- Foot of a welding robot; it carries the turning arm and houses the arm's cable loop. Datum: mounting plane z = 0 on the turning axis, x forward.
- Below: four M16 on a 210 mm square.
- Above: a reducer output 104 mm across lands at z = 164, with 24 M5 on a 92 mm circle. It brings 990 N m of tilt and 433 N m of torque.
- A 280 mm skirt turns at z = 220. Its 9 mm high lip seal sits round a 244 mm collar.
- A cable loop, 780 mm long and 25 mm thick, rolls round the axis through ±180°. A hand must reach in to tie it. Its fixed end is tied to a bracket on the base's floor, held by two M6, 13 mm apart, 93 mm from the axis and 122° round from x.
- Rear: connector panel 158 × 138 mm at x = −210, its middle at z = 89.
- Earthing: an M6 screw on the foot for the cabinet's earth wire, and an M6 stud in the side of the connector box for the panel's.
- At x = −138 a loose stop block (24 long, 16 wide, 20 high) slides 25 mm either way across the base, then hits soft slugs, 12 mm square and 28 long, with up to 36 kN.
- Spatter and dust; 1,000 a year.

The base needs a stiff seat in the middle of an open cable room. I sand-cast it in grey iron on cores, so that column, well and connector box are one piece, and mill only the seats.

- The column is 114 mm across with a 12 mm wall. Its roof is 20 mm thick under the reducer, enough for M5 threads 11.5 mm deep. A 6.5 mm deep pilot centres the unit.
- The well is 236 mm across, which leaves 61 mm beside the column for the 25 mm harness.
- A 76 × 140 mm hatch in the side lets a hand in.
- The stop block runs in a slot 17 mm wide and 12 mm deep, cut in a rear ledge. The ledge alone would leave 9 mm of iron behind each slot end. A buttress on each side raises that to about 30 mm, to back the 36 kN.
- The outer walls have 1.2° of draft, so the upright milled faces start with 4 to 6 mm of stock at the foot. The buttresses overhang the sides of the connector box by up to 20 mm, and the pattern can't be drawn past that, so an outside core forms the space under each.

CAD program (FreeCAD, mm):

```python
"""Base."""

import math

import FreeCAD as App
import Part
from FreeCAD import Vector

DRAFT, STOCK = 1.2, 3  # castings: degrees, and machining stock
LEAD_IN = 0.5
PITCH = {3: 0.5, 4: 0.7, 5: 0.8, 6: 1, 8: 1.25, 10: 1.5, 12: 1.75, 16: 2}
TAP_DRILL = {3: 2.5, 4: 3.3, 5: 4.2, 6: 5, 8: 6.8, 10: 8.5, 12: 10.2, 16: 14}
CLEAR = {3: 3.4, 4: 4.5, 5: 5.5, 6: 6.6, 8: 9, 12: 14, 16: 18}
MARK_WIDTH, MARK_DEPTH, MARK_ANGLES = 4, 3, {"J1": 150, "J2": 45, "J3": 135}  # at an axis's zero a 4 mm gauge enters a notch in both its links
FOOT, FOOT_T, ANCHOR_PITCH = 260, 20, 210
BASE_HALF = 129
BASE_FLAT = 55
DECK_Z = 211
BASE_TOP = 217
BASE_COLLAR_D = 244
LEDGE_REAR = -162
LEDGE_HALF = 78
BUTTRESS_HALF, BUTTRESS_R, BUTTRESS_Z, BUTTRESS_ROOT = 100, 30, 164, (-82, 64, 14)  # one on each side of the ledge backs the slot's end against the slug
DOG_X = -138
DOG_FLOOR = 199
DOG_LENGTH = 24
DOG_WIDTH = 16
DOG_PLAY = 1
DOG_TRAVEL = 25
SLUG_LENGTH = 28
HATCH_AT, HATCH, HATCH_RIM, HATCH_Y = (0, 119), (76, 140), 15, 125  # the J1 cable loop is laid and tied through it
WELL_D, WELL_FLOOR, COLUMN_D, COLUMN_BORE, COLUMN_ROOF = 236, 12, 114, 90, 144  # the J1 cable loop rolls round this column
LOOP_RADIUS = 113
LOOP_ANGLES = (122, 115)
BRACKET_INSET = 20
LOOP_BRACKET = {"screw": 6, "pitch": 13}
BOX_REAR = -210
BOX_HALF = 80
BOX_TOP = 158
BOX_WALL = 13
BOND_AT = (-118, 44)
REDUCER_32_LONG = {"output": 104, "length": 62, "output_circle": 92, "output_holes": 24}
OUTPUT_PILOT = 6.5
SKIRT_D = 280
J1_CASE_Z = 226
J1_OUTPUT_Z = J1_CASE_Z - REDUCER_32_LONG["length"]


def radial(radius, angle, centre=(0, 0)):
    return (centre[0] + radius * math.cos(math.radians(angle)), centre[1] + radius * math.sin(math.radians(angle)))


def ring(diameter, count, start=0, centre=(0, 0)):
    return [radial(diameter / 2, start + 360 * k / count, centre) for k in range(count)]


def corners(width, height, centre=(0, 0)):
    return [(centre[0] + i * width / 2, centre[1] + j * height / 2) for i, j in ((1, 1), (-1, 1), (-1, -1), (1, -1))]


class Datum:
    """A plane face that looks along an axis. Points on it are (y, z), (x, z) or (x, y)."""

    def __init__(self, looks, level):
        self.looks, self.level = looks, level
        self.sign = int(looks[0] + "1")
        self.out = Vector(*[self.sign * (axis == looks[1]) for axis in "XYZ"])
        turn = {
            "X": App.Rotation(Vector(1, 1, 1), 120),
            "Y": App.Rotation(Vector(1, 0, 0), 90),
            "Z": App.Rotation(),
        }[looks[1]]
        self.placement = App.Placement(self.out * (self.sign * level), turn)

    def at(self, point=(0, 0), lift=0):
        return self.placement.multVec(Vector(point[0], point[1], 0)) + self.out * lift

    def raised(self, lift):
        return Datum(self.looks, self.level + self.sign * lift)


def belt(discs, grow=0):
    """The outline round discs (u, v, radius), anticlockwise."""
    following = discs[1:] + discs[:1]
    angles = []
    for (ua, va, ra), (ub, vb, rb) in zip(discs, following):
        lean = math.acos((ra - rb) / math.hypot(ub - ua, vb - va))
        angles.append(math.degrees(math.atan2(vb - va, ub - ua) - lean))
    edges = []
    for a, b, start, end in zip(discs, following, angles, angles[1:] + angles[:1]):
        edges.append(Part.makeLine(Vector(*radial(a[2] + grow, start, a), 0), Vector(*radial(b[2] + grow, start, b), 0)))
        edges.append(Part.makeCircle(b[2] + grow, Vector(b[0], b[1], 0), Vector(0, 0, 1), start, start + (end - start) % 360))
    return Part.Wire(edges)


def oblong(u0, u1, v0, v1, radius):
    return [(*p, radius) for p in corners(u1 - u0 - 2 * radius, v1 - v0 - 2 * radius, ((u0 + u1) / 2, (v0 + v1) / 2))]


def centred(width, height, radius, centre=(0, 0)):
    return oblong(centre[0] - width / 2, centre[0] + width / 2, centre[1] - height / 2, centre[1] + height / 2, radius)


def octagon(half, flat, radius):
    half, flat = half - radius, flat - radius * math.tan(math.radians(22.5))
    return [(u, v, radius) for u, v in ((half, flat), (flat, half), (-flat, half), (-half, flat), (-half, -flat), (-flat, -half), (flat, -half), (half, -flat))]


def prism(discs, side, height, draft=0, edge=0):
    """A belt drawn out of a side, with draft and a rounded far edge."""
    near = belt(discs)
    near.Placement = side.placement
    if draft:
        far = belt(discs, -height * math.tan(math.radians(draft)))
        far.Placement = side.raised(height).placement
        block = Part.makeLoft([near, far], True, True)
    else:
        block = Part.Face(near).extrude(side.out * height)
    if edge:
        end = side.at(lift=height).dot(side.out)
        block = block.makeFillet(edge, [e for e in block.Edges if e.CenterOfMass.dot(side.out) > end - 0.01])
    return block


def zero_mark(side, start, end):
    """A narrow milled slot."""
    return prism([(*start, MARK_WIDTH / 2), (*end, MARK_WIDTH / 2)], side.raised(-MARK_DEPTH), MARK_DEPTH)


def holes(side, points, d, depth):
    """A pattern of through or flat-bottomed holes."""
    return [Part.makeCylinder(d / 2, depth, side.at(p), -side.out) for p in points]


def tapped(side, points, d, depth):
    """A pattern of blind tapped holes; depth is the useful depth."""
    core = TAP_DRILL[d] / 2
    drilled = depth + 2.5 * PITCH[d]
    tools = []
    for p in points:
        thread = Part.makeCylinder(d / 2, depth, side.at(p), -side.out)
        drill = Part.makeCylinder(core, drilled - depth, side.at(p, -depth), -side.out)
        tip = Part.makeCone(core, 0, 0.6 * core, side.at(p, -drilled), -side.out)
        tools.append(thread.fuse(drill).fuse(tip))
    return tools


ANCHORS = corners(ANCHOR_PITCH, ANCHOR_PITCH)
PANEL_SIDE = Datum("-X", BOX_REAR)
BOX_MIDDLE = (0, (FOOT_T + BOX_TOP) / 2)
BOX_OPENING = (BOX_WALL - BOX_HALF, BOX_HALF - BOX_WALL, FOOT_T + 8, BOX_TOP - 8, 6)
EARTH_AT = (-78, -119)
J1_MARK = [radial(SKIRT_D / 2 + out, MARK_ANGLES["J1"]) for out in (-6, 5)]
BRACKET_SCREWS = ring(LOOP_BRACKET["pitch"], 2, LOOP_ANGLES[0] + 90, radial(LOOP_RADIUS - BRACKET_INSET, LOOP_ANGLES[0]))
HATCH_PAD = [size + 2 * HATCH_RIM for size in HATCH]
HATCH_SIDE = Datum("+Y", HATCH_Y)
BOND_SIDE = Datum("-Y", 1.5 - BOX_HALF)
SLUG_START = DOG_LENGTH / 2 + DOG_TRAVEL


def buttresses():
    """They widen the ledge above the connector box, and lean out from it at 45 degrees."""
    half = [BUTTRESS_ROOT, (LEDGE_REAR + BUTTRESS_R, BUTTRESS_HALF - BUTTRESS_R, BUTTRESS_R)]
    flank = [(LEDGE_HALF + z - BUTTRESS_Z, z) for z in (BOX_TOP, BASE_TOP)]
    pair = prism(half + [(x, -y, r) for x, y, r in half[::-1]], Datum("+Z", FOOT_T), DECK_Z - FOOT_T, DRAFT)
    section = [Vector(0, y, z) for y, z in flank + [(-y, z) for y, z in flank[::-1]]]
    return pair.common(Part.Face(Part.makePolygon(section + section[:1])).extrude(Vector(BOX_REAR, 0, 0)))


def base_outside():
    parting = Datum("+Z", FOOT_T)
    collar_height = BASE_TOP - DECK_Z + 3
    collar_top = BASE_COLLAR_D / 2 - collar_height * math.tan(math.radians(DRAFT))
    base = prism(centred(FOOT, FOOT, 18), Datum("-Z", FOOT_T), FOOT_T + STOCK, DRAFT)
    for block in (
        prism(centred(FOOT, FOOT, 18), parting, 2, 30),
        prism(octagon(BASE_HALF, BASE_FLAT, 22), parting, DECK_Z - FOOT_T, DRAFT, 2),
        Part.makeCone(BASE_COLLAR_D / 2, collar_top, collar_height, Vector(0, 0, DECK_Z - 3)),
        prism(oblong(LEDGE_REAR, -BASE_FLAT, -LEDGE_HALF, LEDGE_HALF, 14), parting, DECK_Z - FOOT_T, DRAFT),
        buttresses(),
        prism(oblong(-BASE_FLAT, BASE_FLAT, BASE_FLAT, HATCH_Y + 2 * STOCK, 6), parting, DECK_Z - FOOT_T - 4, DRAFT),
        prism(oblong(BOX_REAR - STOCK - 1, -BASE_FLAT, -BOX_HALF, BOX_HALF, 6), parting, BOX_TOP - FOOT_T, DRAFT, 2),
    ):
        base = base.fuse(block).removeSplitter()
    return base


def base_casting():
    top = J1_OUTPUT_Z + OUTPUT_PILOT + STOCK
    floor = Vector(0, 0, WELL_FLOOR)
    well = Part.makeCylinder(WELL_D / 2, BASE_TOP - WELL_FLOOR, floor)
    well = well.cut(Part.makeCylinder(COLUMN_D / 2, top - WELL_FLOOR, floor))
    well = well.makeFillet(6, [e for e in well.Edges if abs(e.CenterOfMass.z - WELL_FLOOR) < 0.01])
    bore = Part.makeCylinder(COLUMN_BORE / 2, COLUMN_ROOF + STOCK, Vector(0, 0, -STOCK))
    bore = bore.makeFillet(12, [e for e in bore.Edges if abs(e.CenterOfMass.z - COLUMN_ROOF) < 0.01])
    base = base_outside()
    for hollow in (
        well,
        bore,
        prism(oblong(*BOX_OPENING), Datum("-X", -COLUMN_D / 2 - 10), -BOX_REAR),
        prism(centred(*HATCH, 12, HATCH_AT), Datum("+Y", COLUMN_D / 2 + 10), BASE_HALF),
    ):
        base = base.cut(hollow)
    return base.removeSplitter()


underside = Datum("-Z", 0)
foot_top = Datum("+Z", FOOT_T + 2)
pilot_r = REDUCER_32_LONG["output"] / 2
pilot_top = J1_OUTPUT_Z + OUTPUT_PILOT

BASE_CUTS = [
    # mounting face
    [prism(centred(FOOT + 10, FOOT + 10, 2), underside, STOCK)],
    # anchors
    holes(underside, ANCHORS, CLEAR[16], FOOT_T + 2),
    # earth
    holes(underside, [EARTH_AT], 6, FOOT_T + 2),
    # cable bracket
    holes(underside, BRACKET_SCREWS, LOOP_BRACKET["screw"], WELL_FLOOR),
    # column top
    [Part.makeCylinder(COLUMN_D / 2 + 3, STOCK, Vector(0, 0, pilot_top))],
    # reducer pilot, with its lead-in
    [Part.makeCylinder(pilot_r, OUTPUT_PILOT, Vector(0, 0, J1_OUTPUT_Z))],
    [Part.makeCone(pilot_r, pilot_r + LEAD_IN, LEAD_IN, Vector(0, 0, pilot_top - LEAD_IN))],
    # J1 reducer
    tapped(Datum("+Z", J1_OUTPUT_Z), ring(REDUCER_32_LONG["output_circle"], REDUCER_32_LONG["output_holes"]), 5, 11.5),
    # dog slot
    [prism(centred(DOG_WIDTH + DOG_PLAY, 2 * (SLUG_START + SLUG_LENGTH), 2.55, (DOG_X, 0)), Datum("+Z", DOG_FLOOR), DECK_Z - DOG_FLOOR)],
    # J1 zero mark
    [zero_mark(Datum("+Z", DECK_Z), *J1_MARK)],
    # hatch face
    [prism(centred(HATCH_PAD[0] + 20, HATCH_PAD[1] + 10, 2, HATCH_AT), HATCH_SIDE, 2 * STOCK)],
    # hatch
    tapped(HATCH_SIDE, corners(HATCH[0] + HATCH_RIM - 1, HATCH[1] + HATCH_RIM - 1, HATCH_AT), 4, 8.5),
    # anchor seats
    holes(foot_top, ANCHORS, 28, 2),
    # earth seat
    holes(foot_top, [EARTH_AT], 16, 1),
    # bond stud seat
    holes(BOND_SIDE.raised(1.5), [BOND_AT], 16, 1.5),
    # bond stud
    holes(BOND_SIDE, [BOND_AT], 6, BOX_WALL - 1.5),
    # panel face
    [prism(oblong(-BOX_HALF - 3, BOX_HALF + 3, FOOT_T - 3, BOX_TOP + 3, 2), PANEL_SIDE, STOCK + 1)],
    # panel
    tapped(PANEL_SIDE, corners(2 * BOX_HALF - BOX_WALL - 2, 116, BOX_MIDDLE), 4, 9),
]

base = base_casting()
for tools in BASE_CUTS:
    base = base.cut(tools)

result = base.removeSplitter()
Part.show(result)
```
